One part turns a gripper's piston stroke of 16 mm into 13 mm at three jaws, 120° apart, pulling with 8,450 N and pushing with 8,820 N. Heights count from its seat on the upper piston with the jaws open; to close them, the part goes 16 mm down. Each jaw has a sloping face 31 mm from the axis at 15.5 mm height, leaning in 13 mm for every 16 up; behind it lie lips 6 mm thick with an 8 mm gap, then a slot 4 deep and 15.4 wide. A 28 mm bush, with a rubber seal ring against the cylinder's air, guides the part up to 12 mm height. Above that, its head must stay between 28 and 39 mm, in a room of the housing 34 mm across, with an arm 20.5 mm wide towards each jaw that ends 36 mm from the axis. Below the seat come the piston, 6 mm thick, and a spacer, both with 13 mm bores, the spacer's 5.3 mm deep, and an M8 screw from underneath clamps the stack. Yearly need: 400.

The part both pulls and pushes, so each arm ends in a T-shaped hook that runs in the jaw's slot. It is turned from 16MnCr5 bar, and the hooks are milled from both sides. Case-hardening and grinding give hard faces on a tough core.

The rod is 27.92 mm, the head 63 mm across and 10 mm high. The hooks are 15 mm wide and 3.94 mm thick, with 0.06 mm of play in the slot. Each is loaded with 8,450 / 3 / sin 39.1° = 4,470 N square to the slope. On a neck 4 mm wide and about 13 mm long that is 87 MPa on average; bending adds more, so the neck has 2 mm fillets, which fill the lips' gap.

The toes narrow from 15 to 12 mm to find the slots at assembly. Below the seat a 12.97 mm pilot, 11 mm long, centres piston and spacer, and an M8 thread runs 18 mm up from its end.

The model, in build123d:

```python
"""Wedge. The origin is the middle of the rod's shoulder; the first hook points along x."""

from math import atan2, cos, degrees, radians, sin, tan
from build123d import *

SEAM_Z = 40
TOP_Z = 102
EDGE = 0.3
LEAD = 0.5
PISTON_STROKE = 16
BORE_LEAD_ANGLE = 20
SPIGOT_H = 5
RIM_H = 8
END_GAP = 0.5
CHAMBER_H = RIM_H + PISTON_STROKE + 2 * END_GAP
PARTITION_Z = SEAM_Z + SPIGOT_H
CEILING_Z = PARTITION_Z + CHAMBER_H
MAIN_PISTON_Z = CEILING_Z - END_GAP - RIM_H
HUB_H = 6
HUB_DROP = 4.5
HUB_Z = MAIN_PISTON_Z - HUB_DROP
SHOULDER_Z = HUB_Z + HUB_H
ROD_BORE_D, ROD_PLAY, ROD_LEAD = 28, 0.08, 1.2
ROD_D = ROD_BORE_D - ROD_PLAY
PILOT_D, PILOT_L, PILOT_PLAY = 13, 5, 0.03  # the wedge's pilot passes the main piston and centres the spacer too
WEDGE_PILOT_L = HUB_H + PILOT_L
STACK_M = 8
STACK_THREAD = 18
JAW_STROKE = 13
JAW_R, JAW_Z = 18, 78.5
SLOPE = degrees(atan2(JAW_STROKE, PISTON_STROKE))
SLOPE_FOOT_X = 13
LIP_T = 6
SLOT_T = 4
THROAT_W = 8
HOOK_W, NECK_W, HOOK_PLAY, LIP_GAP = 15, 4, 0.06, 0.4
NECK_FILLET, HOOK_EDGE = (THROAT_W - NECK_W) / 2, 0.5  # the neck's fillets run out at the edges of the lips
WEDGE_D = 63  # it trims each hook's toe to a lead-in, which finds the T-slot over 2 mm of the jaw's travel
WEDGE_H, WEDGE_CORNER = 10, 6
TOE_W, TOE_R = 12, 29  # the toe narrows from this radius on, as a lead-in sideways
ROOT_FILLET, GAP_DEPTH = 1, 11.2
WEDGE_TOP_Z = TOP_Z - END_GAP
ROD_L = WEDGE_TOP_Z - WEDGE_H - SHOULDER_Z
PITCH = {2.5: 0.45, 3: 0.5, 5: 0.8, 6: 1, 8: 1.25, 10: 1.5}
CORE = {2.5: 2.05, 3: 2.5, 5: 4.2, 6: 5, 8: 6.8, 10: 8.5}
DRILL_POINT = 118
CUT = Mode.SUBTRACT


def below(z, points):
    return Locations(*[Pos(x, y, z) * Rot(180, 0, 0) for x, y in points])


def turned(outline):
    """The solid of revolution of an outline of (radius, z) about the z axis."""
    with BuildPart() as part:
        with BuildSketch(Plane.XZ):
            Polygon(*outline, align=None)
        revolve(axis=Axis.Z)
    return part.part


def point_length(d):
    return d / 2 / tan(radians(DRILL_POINT / 2))


def hole(d, depth, lead=0, flat=False):
    """A drilled hole that runs down from z = 0, with a lead-in at its mouth."""
    mouth = [(d / 2 + lead, 0), (d / 2, -lead)] if lead else [(d / 2, 0)]
    return turned([(0, 0), *mouth, (d / 2, -depth), (0, -depth - (0 if flat else point_length(d)))])


def core_depth(m, thread):
    return thread + 2 * PITCH[m]


def tapped(m, thread, depth=None, lead=EDGE):
    """A tapped hole: the thread at its major diameter, and the core hole beyond it."""
    return hole(m, thread, lead, flat=True) + hole(CORE[m], depth or core_depth(m, thread))


def pilot(z, length):
    """A pilot from its shoulder at z to its end; a negative length points down."""
    r, end = (PILOT_D - PILOT_PLAY) / 2, z + length
    return [(r, z), (r, end - LEAD * length / abs(length)), (r - LEAD, end)]


def rod_end(d, z, way):
    """From a rod's side over the lead-in for its seal to its end at z, which looks along way."""
    return [(d / 2, z - way * ROD_LEAD), (d / 2 - ROD_LEAD * tan(radians(BORE_LEAD_ANGLE)), z)]


def both_flanks(flank):
    return flank + [(-y, z) for y, z in reversed(flank)]


def across(slope):
    """The plane square to a slope, with x along y and y along the slope's normal."""
    return Plane(slope.origin, x_dir=(0, 1, 0), z_dir=slope.x_dir)


def slope_plane(x, z):
    """The plane of the wedge's slope through (x, 0, z); its x runs down the slope and its z points outward."""
    s = radians(SLOPE)
    return Plane((x, 0, z), x_dir=(sin(s), 0, -cos(s)), z_dir=(cos(s), 0, sin(s)))


WEDGE_SLOPE = slope_plane(JAW_R + SLOPE_FOOT_X, JAW_Z - SHOULDER_Z)
HOOK_FRONT, HOOK_BACK = LIP_T + HOOK_PLAY / 2, LIP_T + SLOT_T - HOOK_PLAY / 2
ARM_PLAN = [(HOOK_W / 2, 0), (HOOK_W / 2, TOE_R), (TOE_W / 2, WEDGE_D / 2), (TOE_W / 2, WEDGE_D)]

head, top, flank = WEDGE_D / 2, ROD_L + WEDGE_H, HOOK_W / 2
with BuildPart() as part:
    add(turned([
        (0, -WEDGE_PILOT_L), *reversed([*rod_end(ROD_D, 0, -1), *pilot(0, -WEDGE_PILOT_L)]), (ROD_D / 2, ROD_L), (head, ROD_L), (head, top), (0, top)]))
    fillet(part.edges().filter_by(GeomType.CIRCLE).filter_by_position(Axis.Z, ROD_L - EDGE, ROD_L + EDGE).sort_by(SortBy.RADIUS)[0], ROOT_FILLET)
    with BuildSketch(Plane.XY.offset(top)) as gaps:
        Circle(head + 1)
        with PolarLocations(0, 3):
            Polygon(*[(x, y) for y, x in both_flanks(ARM_PLAN)], align=None, mode=CUT)
        fillet(gaps.vertices().sort_by_distance((0, 0, top))[:3], WEDGE_CORNER)
    extrude(amount=-GAP_DEPTH, mode=CUT)
    for angle in (0, 120, 240):  # all that is not the hook, across its slope
        with BuildSketch(Plane(Rot(0, 0, angle) * across(WEDGE_SLOPE).location)) as waste:
            with Locations((0, -LIP_GAP)):
                Rectangle(HOOK_W + 2, 2 * WEDGE_H, align=(Align.CENTER, Align.MIN))
            Polygon(*both_flanks([
                (NECK_W / 2, -LIP_GAP), (NECK_W / 2, HOOK_FRONT), (flank - HOOK_EDGE, HOOK_FRONT), (flank, HOOK_FRONT + HOOK_EDGE),
                (flank, HOOK_BACK - HOOK_EDGE), (flank - HOOK_EDGE, HOOK_BACK)]), align=None, mode=CUT)
            fillet([v for v in waste.vertices() if abs(v.X) < THROAT_W / 2], NECK_FILLET)
        extrude(amount=WEDGE_D / 2, both=True, mode=CUT)
    with below(-WEDGE_PILOT_L, [(0, 0)]):
        add(tapped(STACK_M, STACK_THREAD), mode=CUT)

result = part.part
```
